Thigh and shank cuffs of an exoskeleton each need a mount on the inner plate of the joint module above them, and one design should serve all four places. From the joint axis, the module offers M5 threads 108 and 128 mm down, 25.5 mm either side of the limb's centre line. The cuff seats 12.5 mm inside the plate. Its M5 screws form a rectangle, 20 mm across the limb and 18 along it: on a thigh centred 146 mm down and 20 mm behind the centre line, on left and right legs alike; on a shank centred 90 mm down, on the line. The worst push is 1,010 N fore and aft, on a shank, 66 mm inside the cuff's seat. Plan on 400 a year.

The module's threads centre on 118 mm, and the two cuff positions lie 28 mm below and above that. One bracket turned end for end therefore reaches both.

It is a block of 72 × 62 × 12.5 mm, milled from 6061 plate, tumbled and anodised. Eight M5 threads in two rows, at 10 and 30 mm either side of the centre line, cover left thigh, right thigh and shank, so there is one spare to stock.

The push twists the bracket with 1,010 × 78.5 mm = 79 N m. Spread over the 51 mm between the mounting screws, that pulls each of two with about 780 N, which M5 carries easily. Their heads sink into 6 mm counterbores, clear of the cuff.

A window of 34 × 25 mm between the mounting screws saves about 27 g.

The model, in FreeCAD:

```python
"""Cuff bracket. Carries the cuff below its own screws on a thigh, and above them on a shank.
Drawn as on a thigh: Y runs up the limb from the joint axis, Z outward from the wearer, and the inner plate's face is at Z = 10.5."""

import FreeCAD as App
import Part
from FreeCAD import Vector

PLATE_Z = 10.5
CUFF_Y = -146
CUFF_SHELL_X = (-30, -10)
CUFF_Z = -2
CUFF_SCREWS = [(x, y) for x in (-25.5, 25.5) for y in (-108, -128)]
CUFF_BRACKET, CUFF_WINDOW = (-36, 36, -162, -100), (-17, 17, -131, -106)
CUFF_SHELL_SCREW = 9
SCREW = 5
CLEARANCE = 5.5  # ISO 273, medium
CAP_HEAD = 8.5  # ISO 4762
HEAD_DEPTH = 6


def span(x0, x1, y0, y1, z0, z1, r):
    """Rectangular pad or pocket between two heights, with rounded corners."""
    box = Part.makeBox(x1 - x0, y1 - y0, z1 - z0, Vector(x0, y0, z0))
    return box.makeFillet(r, [e for e in box.Edges if e.BoundBox.ZLength > 1])


depth = PLATE_Z - CUFF_Z
holes = []
for x, y in CUFF_SCREWS:
    at = Vector(x, y, CUFF_Z)
    shank = Part.makeCylinder(CLEARANCE / 2, depth, at)
    head = Part.makeCylinder(CAP_HEAD / 2 + 0.5, HEAD_DEPTH, at)
    holes.append(shank.fuse(head))
for x in CUFF_SHELL_X:
    for sx in (1, -1):
        for sy in (1, -1):
            at = Vector(sx * x, CUFF_Y + sy * CUFF_SHELL_SCREW, CUFF_Z)
            holes.append(Part.makeCylinder(SCREW / 2, depth, at))

bracket = span(*CUFF_BRACKET, CUFF_Z, PLATE_Z, 6)
bracket = bracket.cut(span(*CUFF_WINDOW, CUFF_Z, PLATE_Z, 7))
for hole in holes:
    bracket = bracket.cut(hole)

result = bracket.removeSplitter()
Part.show(result)
```
